A bench robot for schools needs a wheel that a child can push on and pull off without tools. 40,000 a year.

Datum: the tyre's inner side face, z outward along the axle.

- Axle: 4 mm steel. A groove, 3.3 mm in diameter, runs from z −1.63 to −0.23. From z 4.25 the axle is a 2.8 mm square, its corners turned to 3.76 mm diameter, ending at z 8.8; its last 0.6 mm tapers.
- Gearbox: ends at z −2 round the axle, and at z −1.1 on a pad 9 to 14 mm from the axle's centre.
- Tyre: soft, 11 mm wide, bore 44.1 mm before stretching, with an inner groove 0.6 mm deep round its middle.

With the wheel held and the motor on, the axle delivers 0.206 N m. A leaning hand loads the wheel with 33 N. The tyre must stay on while it scrubs sideways in turns.

Torque and retention want different shapes, so I separate them. A 2.86 mm square socket takes the torque. Over about 3.5 mm of full contact, on flats that the turned corners leave 2.5 mm wide, 206 N mm gives an edge pressure near 28 MPa, which ABS bears.

Retention comes from four sprung jaws round the axle, 6 mm long, with 0.3 mm barbs that click into the groove. Their ramps are 30° going on and 35° coming off. I estimate 27 N on and 34 N off, to be tested with children. A well in the hub gives the jaws room to spread, and the slits between them line up with the square's corners and lead it into the socket. The jaws end 0.4 mm short of the gearbox.

The rim is 45 mm across, so the tyre sits stretched, and a 0.6 mm bead in the middle holds it sideways. Five spokes, 4 to 4.4 mm thick, join it to an 11 mm hub. All this is one ABS injection moulding, parted through spokes and bead. The barbs undercut the jaws' bore by 0.33 mm, so the mould must first draw its steel from round the jaws; then they can spread off the core pin.

CAD program (build123d, mm):

```python
"""Wheel."""

from math import radians, tan
from build123d import *

DRAFT, BORE_DRAFT = 1, -0.55
STRIP_EDGE = 0.6
TYRE_W = 11
RIM_R, RIM_WALL, RIM_DRAFT = 22.5, 1.7, 3
BEAD_W, BEAD_H = 3.2, 0.6  # keeps the tyre on the rim
SPOKES = 5
SPOKE_Z = 5.5
SPOKE_ROWS = [(3, 0, 6.6, 4.4), (9, 0.6, 6, 4.2), (15, 0.4, 7, 4), (21.2, -1, 9.6, 4)]  # radius, sweep, width, thickness
HUB_D, HUB_TOP, HUB_BACK, HUB_WELL_D = 11, 10, 3, 8.6
SOCKET_FLOOR, SQUARE_PLAY, JAW_ROOT, JAW_TIP, JAW_ROOT_T, JAW_TIP_T, JAW_SLIT, JAW_PLAY = 8.8, 0.06, 4.4, -1.6, 1.2, 0.8, 1, 0.03
JAW_BARB, JAW_CREST, JAW_ON_ANGLE, JAW_OFF_ANGLE = 0.3, 0.15, 30, 35  # about 27 N on and 34 N off
AXLE_D = 4
SQUARE_AF = 2.8
SQUARE_CORNER = 0.2
LEAD_IN = 0.3
SEAT_LEAD_IN = 0.4
Z = Vector(0, 0, 1)


def level(z):
    return Plane.XY.offset(z)


def posts(places, d, z0, z1, mode=Mode.ADD, draft=DRAFT):
    """Round bosses, or cored holes, d across at z0 and narrowing toward z1."""
    with BuildSketch(level(z0)) as sketch:
        with Locations(*places):
            Circle(d / 2)
    return extrude(sketch.sketch, abs(z1 - z0), dir=Z * (z1 - z0), taper=draft, mode=mode)


def lead_ins(places, d, z, way, size=SEAT_LEAD_IN):
    """45 degree mouths at height z, on holes d across that run from there up (way 1) or down (way -1)."""
    posts(places, d + 2 * size, z, z + way * (size + 0.1), Mode.SUBTRACT, draft=45)


JAW_BORE_R, BARB_R = AXLE_D / 2 + JAW_PLAY, AXLE_D / 2 - JAW_BARB
BARB_START = JAW_TIP + (JAW_BARB + LEAD_IN / 2) / tan(radians(JAW_ON_ANGLE))
BARB_END = BARB_START + JAW_CREST + (JAW_BARB + JAW_PLAY) / tan(radians(JAW_OFF_ANGLE))

lean = tan(radians(RIM_DRAFT))
bore, ease = RIM_R - RIM_WALL, tan(radians(DRAFT))
with BuildPart() as part:
    with BuildSketch(Plane.XZ) as rim:
        Polygon((bore, 0), (bore - lean * SPOKE_Z, SPOKE_Z), (bore, TYRE_W), (RIM_R, TYRE_W), (RIM_R + ease * 3, SPOKE_Z + BEAD_W / 2),
                (RIM_R + BEAD_H, SPOKE_Z + BEAD_W / 4), (RIM_R + BEAD_H + ease, SPOKE_Z), (RIM_R + BEAD_H, SPOKE_Z - BEAD_W / 4),
                (RIM_R + ease * 5, SPOKE_Z - BEAD_W / 2), (RIM_R, 0), align=None)
        fillet(rim.vertices().filter_by(lambda v: abs(v.X - bore) < 0.01), STRIP_EDGE)
    revolve(axis=Axis.Z)
    with BuildSketch(Plane.XZ) as hub:
        Polygon((0, HUB_BACK), (HUB_D / 2 - 0.1, HUB_BACK), (HUB_D / 2, SPOKE_Z), (HUB_D / 2 - 0.3, HUB_TOP), (0, HUB_TOP), align=None)
        fillet(hub.vertices().group_by(Axis.Y)[-1].sort_by(Axis.X)[-1], 1.2)
    revolve(axis=Axis.Z)
    for radius, sweep, width, thickness in SPOKE_ROWS:
        with BuildSketch(Plane.YZ.offset(radius)):
            with BuildLine():
                for face in (1, -1):
                    ThreePointArc((sweep - width / 2, SPOKE_Z), (sweep, SPOKE_Z + face * thickness / 2), (sweep + width / 2, SPOKE_Z))
            make_face()
    spoke = loft(mode=Mode.PRIVATE)
    with PolarLocations(0, SPOKES):
        add(spoke)
    posts([(0, 0)], HUB_WELL_D, HUB_BACK, JAW_ROOT, Mode.SUBTRACT, draft=3 * DRAFT)
    with BuildSketch(Plane.XZ):
        Polygon((JAW_BORE_R, JAW_ROOT), (JAW_BORE_R, BARB_END), (BARB_R, BARB_START + JAW_CREST), (BARB_R, BARB_START), (AXLE_D / 2 + LEAD_IN / 2, JAW_TIP),
                (JAW_BORE_R + JAW_TIP_T, JAW_TIP), (JAW_BORE_R + JAW_ROOT_T, JAW_ROOT), align=None)
    revolve(axis=Axis.Z)
    with BuildSketch(level(JAW_ROOT)):  # the slits lead the square's corners into the socket
        for turn in (-45, 45):
            Rectangle(HUB_WELL_D - 1, JAW_SLIT, rotation=turn)
    extrude(amount=JAW_ROOT - JAW_TIP, dir=-Z, taper=BORE_DRAFT, mode=Mode.SUBTRACT)
    with BuildSketch(level(JAW_ROOT)):
        RectangleRounded(SQUARE_AF + SQUARE_PLAY, SQUARE_AF + SQUARE_PLAY, SQUARE_CORNER)
    extrude(amount=SOCKET_FLOOR - JAW_ROOT, mode=Mode.SUBTRACT)
    lead_ins([(0, 0)], SQUARE_AF + SQUARE_PLAY, JAW_ROOT, 1, LEAD_IN)

result = part.part
```
